A small rotary table turns on a spindle that passes down through its cast base. This part sits on the spindle's lower end and stops the table from lifting. Heights are from the spindle's end face.

- Spindle: 30 mm across, bore 15.4 mm at the end, four M3 threads 9 mm deep on a 24 mm circle.
- A loose bronze washer, 39 mm outside and 30.2 mm inside, surrounds the spindle. Its lower face is level with the spindle's end. It is ground to leave 0.01 mm of end float, which this part must not alter.
- The base's recess is 40 mm across. The milling machine's table lies 4.2 mm below the end face, and nothing may touch it.
- A 12 mm bar must pass through.
- Drilling with the axis level pulls 1.1 kN on one side of the washer (500 N x 112 mm / 50 mm).
- Oil, coolant and iron dust.
- 1,500 a year.

The spindle's end and the washer's lower face lie in one plane, so a plain flat disc serves both. It is screwed tight on the spindle, and the washer alone sets the float.

At 39 mm across, the disc backs the whole washer and clears the recess by 0.5 mm all round. The 15.6 mm bore stays just outside the spindle's, so it does not narrow the passage.

There is 4.2 mm below the spindle. A 3.5 mm plate with countersunk screws leaves 0.7 mm; cap heads on top of it would hit the machine.

The table turns, so the 1.1 kN can fall midway between two screws, about 8.8 mm outside the line that joins them. Across the 21.7 mm of metal left beside their heads, that bends the plate to 1,100 x 8.8 x 6 / (21.7 x 3.5²) = 220 MPa. When the load falls in line with a screw, levered over the spindle's far edge, that M3 would see 1.3 kN, or 260 MPa, even if it worked alone.

Cold-drawn free-cutting steel yields at 300 MPa or more and carries this. The disc is turned from bar, drilled, countersunk and blackened.

The part in OpenSCAD (millimetres):

```openscad
// Retaining plate. Screwed tight on the spindle's end.
// z = 0 is its lower face; the spindle's end face lies on top, at z = KEEP_T.

$fn = 96;

EDGE = 0.5;
KEEP_D = 39;
KEEP_BORE = 15.6;
KEEP_T = 3.5;
KEEP_CIRCLE = 24;
KEEP_SCREWS = 4;
COVER_HOLE = 3.4;
COVER_SINK = 6.72;

eps = 0.01;

// A through hole up from z = 0, with a 90 degree countersink at its foot.
module countersunk_hole(d, sink, depth) {
    translate([0, 0, -eps]) {
        cylinder(d = d, h = depth + 2 * eps);
        cylinder(r1 = sink / 2 + eps, r2 = 0, h = sink / 2 + eps);
    }
}

difference() {
    rotate_extrude()
        polygon([
            [KEEP_BORE / 2, 0],
            [KEEP_D / 2 - EDGE, 0],
            [KEEP_D / 2, EDGE],
            [KEEP_D / 2, KEEP_T],
            [KEEP_BORE / 2, KEEP_T]
        ]);

    for (k = [0 : KEEP_SCREWS - 1])
        rotate([0, 0, k * 360 / KEEP_SCREWS])
            translate([KEEP_CIRCLE / 2, 0, 0])
                countersunk_hole(COVER_HOLE, COVER_SINK, KEEP_T);
}
```
